- Job: carries the pusher motor of a small drone on the end of its tail mount, and helps to cool it. Datum: the motor's rear face, on the shaft's axis.
- Motor: 43 mm across, 5 mm shaft, four M3 threads 7 mm deep on a 25 mm circle, at 45 degrees to level.
- Mount: plastic, with a round end 74 mm across. Four holes for 2.9 mm tapping screws, 12 mm deep, lie on a 60 mm circle, also at 45 degrees.
- Cooling air arrives through a duct 66 mm wide and 22 mm high, level with the shaft, and must get out here.
- The propeller hub turns from 8 mm behind the datum.
- Loads: 0.7 N m, 25 N thrust, about 75 W of heat in the climb.
- Rain and sun. Four a year.

Seventy-five watts next to a plastic mount calls for metal, so this is a disc of 2.5 mm 6061-T6. It takes heat from the motor's face and gives it up in the propeller's draught. It is flat, so laser cutting makes all of it, and it is then deburred and anodised black.

The disc matches the mount at 74 mm. Two 18 mm outlets sit 25 mm either side of the shaft, over the ends of the duct, and leave a 3 mm rim. A 10 mm hole clears the shaft.

The thickness suits the screws. M3 x 8 leaves 5.5 mm in the motor's 7 mm threads, and 13 mm tapping screws go 10.5 mm into the mount's 12 mm holes. Low button heads stay clear of the hub.

Peak torque puts 0.7 / (4 x 0.0125) = 14 N on each motor screw. With the four outer screws out, motor and plate come away together.

The part in CadQuery (millimetres):

```python
"""Motor plate."""

import math
import cadquery as cq


def ring(d, count, start=0):
    return [(d / 2 * math.cos(a), d / 2 * math.sin(a)) for a in (math.radians(start + 360 * k / count) for k in range(count))]


MOTOR_SCREWS = ring(25, 4, 45)  # the 25 mm circle of M3 screws of a 35-size outrunner
MOUNT_D, MOUNT_T, PLATE_SCREWS, OUTLETS, OUTLET_D = 76, 2.5, ring(60, 4, 45), ring(50, 2), 18


def make_motor_plate():
    """Spreads the motor's heat in the propeller's draught, and lets the cooling air out; the motor comes out aft with it."""
    return (
        cq.Workplane("XY")
        .circle((MOUNT_D - 2) / 2)
        .extrude(MOUNT_T)
        .faces(">Z")
        .workplane(origin=(0, 0, MOUNT_T))
        .pushPoints([(0, 0)])
        .hole(10)
        .pushPoints(OUTLETS)
        .hole(OUTLET_D)
        .pushPoints(MOTOR_SCREWS + PLATE_SCREWS)
        .hole(3.3)
    )


result = make_motor_plate()
```
